Under a mower's housing, a rubber bellows seals the opening for the height-adjustable motor. This part holds the bellows' upper end in place; it is fitted from below, over the folds.

Measure from the housing's floor, upward, on the motor's axis. The bellows hangs in a round well with its roof at 26. The well's radius is 48 at the roof and 48.7 at the mouth, whose edge is rounded to 3.5. The bellows ends in a bead 2.6 thick, between radius 44 and 47, which must be pressed against the roof by 20 to 25 %. The rubber is 40 Shore A. Its folds reach radius 43 and must move freely. Bosses for 3.5 x 13 mm screws open in the floor at (±41, ±41), 10.5 deep. The moving deck comes up to 13 below the floor. Two bosses for guide rods, 13 across, hang 8.5 below the floor at (0, ±61).

Hose water, grass juice. 30,000 a year.

The bead lies 26 mm up a narrow well, where no screw fits beside it. The part is therefore a sleeve that lines the well, with a flange outside that takes the screws.

The sleeve ends at 24.0 and leaves 2.0 mm for the 2.6 mm bead, a squeeze of 23 %. The flange lands on the floor, so the squeeze doesn't depend on how hard the screws are driven. The bead is a ring that can't lengthen, so it spreads only sideways and is stiffer than a free block. With a rubber modulus near 1.7 MPa, it pushes back with about 0.8 MPa on 750 mm², which makes 600 N, or 150 N a screw.

The bore's radius is 44.4 at the top, 1.4 clear of the folds. It opens toward the mouth, which leads the folds in and lets the core draw. The wall is about 3.1 mm.

The flange is 104 mm square and 3.5 thick, well clear of the deck and 2.4 mm from the guide-rod bosses. A 1.75 mm radius at its root fits inside the well's rounded edge.

Glass-filled polypropylene, injection moulded, stays stiff and doesn't swell in the wet.

The model, in build123d:

```python
"""Bellows clamp. A sleeve that slips over the folds and lines the well. Screwed home against the housing's floor, it squeezes the bead by 23%.

The motor's axis is x = y = 0, z is up, and the housing's floor is at z = 96, not 0."""

import math
from itertools import pairwise
from build123d import *

TRIM = (3.5, 13, 2.8, 4, 7)
WALL_FILLET = 1.75
WALL = 3.5
FLOOR_Z = 96
DISC_X = -126
WELL_R, WELL_Z = 48, 122
BELLOWS_R = 43
BEAD = 2.6
BEAD_SQUEEZE = 0.6
CLAMP_HALF, CLAMP_PCD = 52, 116


def around(radius, count, start=0):
    return [(radius * math.cos(a), radius * math.sin(a)) for a in (math.radians(start + 360 * k / count) for k in range(count))]


def peg(x, y, root, tip, d, draft=0.6):
    """A drafted boss, pin or cored hole, d across at its tip."""
    length = abs(tip - root)
    return Solid.make_cone(d / 2 + length * math.tan(math.radians(draft)), d / 2, length, Plane((x, y, root), z_dir=(0, 0, tip - root)))


def set_in(points, inset):
    """Corners that run anticlockwise, with every side moved inward."""
    corners = [Vector(p) for p in points]
    normals = [Vector(0, 0, 1).cross(b - a).normalized() for a, b in pairwise([corners[-1], *corners, corners[0]])]
    return [p + (a + b) * (inset / (1 + a.dot(b))) for p, (a, b) in zip(corners, pairwise(normals))]


def polygon(points, radius=0, inset=0):
    """A face with rounded corners."""
    face = Face(Wire.make_polygon(set_in(points, inset)))
    return face.fillet_2d(radius - inset, face.vertices()) if radius else face


def oblong(x0, x1, half, radius=0, inset=0):
    return polygon([(x0, -half), (x1, -half), (x1, half), (x0, half)], radius, inset)


def drawn(face, z0, z1, draft=1.0):
    """A face at z0, drawn to z1 and narrowing by the draft."""
    face = face.moved(Location((0, 0, z0)))
    face = face if face.normal_at().Z * (z1 - z0) > 0 else -face
    return Solid.extrude_taper(face, (0, 0, z1 - z0), draft) if draft else Solid.extrude(face, (0, 0, z1 - z0))


def turned(profile, x=0, y=0):
    """A solid of revolution about an upright axis, through corners (r, z)."""
    return Solid.revolve(Face(Wire.make_polygon([(r, 0, z) for r, z in profile])), 360, Axis.Z).moved(Location((x, y, 0)))


def sharp_edges(shape, low=-math.inf, high=math.inf, way=-1):
    """The inside (-1) or outside (1) corners of a solid that have their middle between two heights."""
    met = {}
    for face in shape.faces():
        for edge in face.edges():
            if low < (edge @ 0.5).Z < high:
                met.setdefault(edge, []).append((face.normal_at(edge @ 0.5), edge % 0.5))
    return ShapeList(edge for edge, pair in met.items() if len(pair) == 2 and way * pair[0][0].cross(pair[1][0]).dot(pair[0][1]) > 0.5)


def corners_at(shape, z, way=-1):
    """Those that lie on one level."""
    return sharp_edges(shape, z - 0.01, z + 0.01, way)


def clamp_screws():
    return [(DISC_X + x, y) for x, y in around(CLAMP_PCD / 2, 4, 45)]


top, bore = WELL_Z - BEAD + BEAD_SQUEEZE, BELLOWS_R + 1.4
with BuildPart() as clamp:
    add(drawn(oblong(-CLAMP_HALF, CLAMP_HALF, CLAMP_HALF, 12), FLOOR_Z, FLOOR_Z - WALL, 2))
    add(peg(0, 0, FLOOR_Z - 1, top, 2 * WELL_R - 1, 1.4))
    fillet(corners_at(clamp.part, FLOOR_Z), WALL_FILLET)
    add(turned([(0, FLOOR_Z - WALL), (bore + 2, FLOOR_Z - WALL), (bore + 0.6, FLOOR_Z - WALL + 1.4), (bore, top), (0, top)]), mode=Mode.SUBTRACT)
    with Locations(*[(x - DISC_X, y, FLOOR_Z) for x, y in clamp_screws()]):
        Hole(TRIM[3] / 2, 5)

result = clamp.part
```
